An outdoor robot has its emergency stop and start buttons on the back of an upright plate. This case holds them. Datum: the centre of its fixing pattern; x to the right, z away from the plate.

- Plate: 3 mm thick, with M4 threads at (±39, ±19) and a clear flat area of 110 x 70 mm.
- A 3 mm foam gasket lies between; it must stop at 2 mm.
- Stop button at x = 12: 16 mm thread, head 30 mm across, 33 mm deep behind the front face, plus room for wires.
- Start button at x = -24: 12 mm thread.
- A lead socket with M16 thread and a 20 mm flange inside enters from the right end, 14 mm above the case's rim.
- A hand strikes the stop with 50 N.
- Rain, salt and sun. It must be seen at once as a stop station.
- Ten a year.

Printed PA12 gives a one-piece box with deep screw wells, and ten a year would never pay for a mould. Yellow marks it as a stop station.

The stop button sets the depth. At 44 mm high, the case leaves 11 mm between its contacts and the rim for wires. The plan is 96 x 56 mm with 2.5 mm walls, and a 5.5 mm rim for the gasket.

Four corner bosses, 16 mm square, leave 22 mm between them, so the socket's 20 mm flange passes. Each ends in a pad 2 mm proud, which stops the gasket's squeeze. The screw heads sit at the bottom of 8 mm wells, 7 mm above the rim, so short M4 x 12 screws do.

For the 50 N blow I take the front as a simple strip that spans 51 mm and is 51 mm wide, less the 16.4 mm hole. It bends at 50 x 51 / 4 / 36 = 18 MPa, well within what PA12 bears.

The model, in CadQuery:

```python
"""Station case. Open toward the upright plate; the buttons stand in its front, the socket in its right end. z = 0 is the rim, 2 mm off the plate."""

import cadquery as cq

SIDES = (-1, 1)
CLEAR = {3: 3.4, 4: 4.5, 5: 5.5, 6: 6.6}  # clearance holes
SOCKET_THREAD = 16
WALL = 2.5
GASKET_GAP = 2
LANDING = 7.5
STATION_SIZE = (96, 56, 44)
STATION_R = 6
STATION_RIM = 5.5
STATION_BOSS = 16
STATION_SEAT = 7
STATION_SCREWS = [(a * (STATION_SIZE[0] / 2 - 9), b * (STATION_SIZE[1] / 2 - 9)) for a in SIDES for b in SIDES]
STOP_X = 12
START_X = -24
STATION_SOCKET_Z = 14


def inset(size, r, by, z, height):
    """A block with rounded corners, standing on z, its sides moved in by that much."""
    return (
        cq.Workplane("XY", origin=(0, 0, z))
        .rect(size[0] - 2 * by, size[1] - 2 * by)
        .extrude(height)
        .edges("|Z")
        .fillet(max(r - by, 2))
    )


size, height = STATION_SIZE[:2], STATION_SIZE[2]

bosses = (
    cq.Workplane("XY")
    .pushPoints(STATION_SCREWS)
    .rect(STATION_BOSS, STATION_BOSS)
    .extrude(height - 2)
    .edges("|Z")
    .fillet(5.5)
)
landings = cq.Workplane("XY").pushPoints(STATION_SCREWS).circle(LANDING / 2).extrude(-GASKET_GAP)

case = (
    inset(size, STATION_R, 0, 0, height)
    .faces(">Z")
    .edges()
    .fillet(3)
    .cut(inset(size, STATION_R, WALL, WALL, height - 2 * WALL))
    .cut(inset(size, STATION_R, STATION_RIM, 0, WALL))
    .union(bosses)
    .union(landings)
)

case = (
    case.faces(">Z")
    .workplane(origin=(0, 0, height))
    .pushPoints(STATION_SCREWS)
    .cboreHole(CLEAR[4], 8, height - STATION_SEAT)
    .pushPoints([(STOP_X, 0)])
    .hole(16.4, WALL)
    .pushPoints([(START_X, 0)])
    .hole(12.4, WALL)
)

case = (
    case.faces(">X")
    .workplane(origin=(size[0] / 2, 0, STATION_SOCKET_Z))
    .hole(SOCKET_THREAD + 0.4, WALL)
)

result = case
```
